Four spring-loaded pistons circle on a 6.5 mm radius and must be pushed through a 3.1 mm stroke once a turn, so that together they deliver the same volume at every angle. This fixed ring does the pushing. Each piston must rest for 12° either side of both dead centres. The followers are hardened, 4.96 mm across, with crowns of 7 mm radius, and press with up to 23 N each at 60 rpm.

From the ring's seat, the pistons' carrier begins 7 mm ahead, and the follower tips range from 2.95 to 6.05 mm ahead, the most forward at 0°. The housing bore is 22.6 mm and a 7.5 mm shaft passes through the middle. The shaft goes in from behind, after the ring, with a cross pin 2 mm thick and 8 mm long already in its front end. A 2 mm pin stands 3.9 mm out of the seat at 45° on a 9.4 mm radius, and an M3 set screw bears from the side at 0°, 3 mm ahead. Grease is allowed. Sixty a year.

Even delivery sets the race. After its rest each piston gains speed evenly over 66°, just as the one ahead of it loses speed, so their sum is constant. The steepest slope is 3.1 / 90 mm per degree on a 6.5 mm radius, about 17°, which by itself puts a side force of 23 × tan 17° = 7 N on a follower. The crowns slide, and greased friction of about 0.1, or 6°, raises that to 23 × tan 23° = 10 N.

The race is hollow, with 8 mm radius against the crown's 7, to spread the contact. That still loads a small spot heavily, so the ring is 420, hardened. The race is ball-milled and polished, because none of the shop's grinding wheels can follow it.

The ring is 22.57 mm across to slide into its bore, has a 9 mm hole, which lets the shaft's cross pin through (8.2 mm over its corners), and is 6.3 mm high, which leaves 0.7 mm to the carrier. A slot 2.2 mm wide and 4 deep, open to the rim, takes the pin and fixes the angle. The set screw meets plain rim on the thickest side.

The part in CadQuery (millimetres):

```python
"""Cam."""

import math
import cadquery as cq

SLIP = 0.03  # a sliding or locating fit, taken off the shaft
LEAD_IN = 0.5
EDGE = 0.3
HEAD_Y = 2
BARREL_ROOM = 22.6
FACE_DEPTH = 8
PISTON_R = 6.5
STROKE = 3.1
BARREL_Y = HEAD_Y - FACE_DEPTH
BARREL_L = 9
SEAL_PLATE_Y, SEAL_PLATE_T = BARREL_Y + BARREL_L, 3
CARRIER_Y = SEAL_PLATE_Y + SEAL_PLATE_T
FOLLOWER_L = 10
CROWN_R = 7
SPRING_MID = 9.5
CAM_Y, CAM_D, CAM_BORE, CAM_H, CAM_DWELL, RACE_R = CARRIER_Y + 24, BARREL_ROOM - SLIP, 9, 6.3, 12, 8  # from its back face
CAM_TOP = CAM_Y - (CARRIER_Y + SPRING_MID - STROKE / 2 + FOLLOWER_L)
CAM_PIN_R = 9.4
CAM_PIN_ANGLE = 45
CAM_SLOT_W = 2.2
CAM_SLOT_DEPTH = 4


def polar(r, angle, z=0):
    return cq.Vector(r * math.cos(math.radians(angle)), r * math.sin(math.radians(angle)), z)


CAM_SLOT_END = CAM_PIN_R - 0.2


def withdrawn(angle):
    """How far a piston stands behind its front dead centre. It rests for CAM_DWELL degrees each side of a dead centre, then gains speed evenly
    just as the piston ahead of it loses speed, so that the four together move the same volume at every step."""
    angle = abs((angle + 180) % 360 - 180)
    if angle > 90:
        return STROKE - withdrawn(180 - angle)
    ramp = 90 - 2 * CAM_DWELL
    run = min(max(angle - CAM_DWELL, 0), ramp)
    return STROKE / 90 * (run ** 2 / (2 * ramp) + max(angle - CAM_DWELL - ramp, 0))


def race_plane(angle):
    """The plane across the cam's race, about the centre of its hollow: x outward, y away from the metal."""
    before, crown, after = (polar(PISTON_R, a, CAM_TOP + CROWN_R - withdrawn(a)) for a in (angle - 0.1, angle, angle + 0.1))
    plane = cq.Plane(origin=crown, xDir=polar(1, angle), normal=before - after)
    plane.origin = crown + plane.yDir * (RACE_R - CROWN_R)
    return plane


planes = [race_plane(angle) for angle in range(0, 360, 6)]
rails = [
    cq.Edge.makeSpline(
        [plane.toWorldCoords(polar(RACE_R, across - 90)) for plane in planes],
        periodic=True,
        parameters=list(range(len(planes) + 1)),
    )
    for across in range(-25, 46, 10)
]
loft = cq.Solid.makeLoft([cq.Wire.assembleEdges([rail]) for rail in rails])
race = next(face for face in loft.Faces() if face.geomType() == "BSPLINE")

blank = (
    cq.Workplane("XY")
    .circle(CAM_D / 2)
    .circle(CAM_BORE / 2)
    .extrude(CAM_H)
    .faces("<Z")
    .edges(cq.selectors.RadiusNthSelector(1))
    .chamfer(LEAD_IN)
    .faces("<Z")
    .edges(cq.selectors.RadiusNthSelector(0))
    .chamfer(EDGE)
)
slot = (
    cq.Workplane("XY")
    .pushPoints([polar(CAM_D / 2, CAM_PIN_ANGLE)])
    .slot2D(CAM_D - 2 * CAM_SLOT_END + CAM_SLOT_W, CAM_SLOT_W, CAM_PIN_ANGLE)
    .extrude(CAM_SLOT_DEPTH)
)

result = cq.Workplane(obj=blank.split(race).solids("<Z").val()).cut(slot)
```
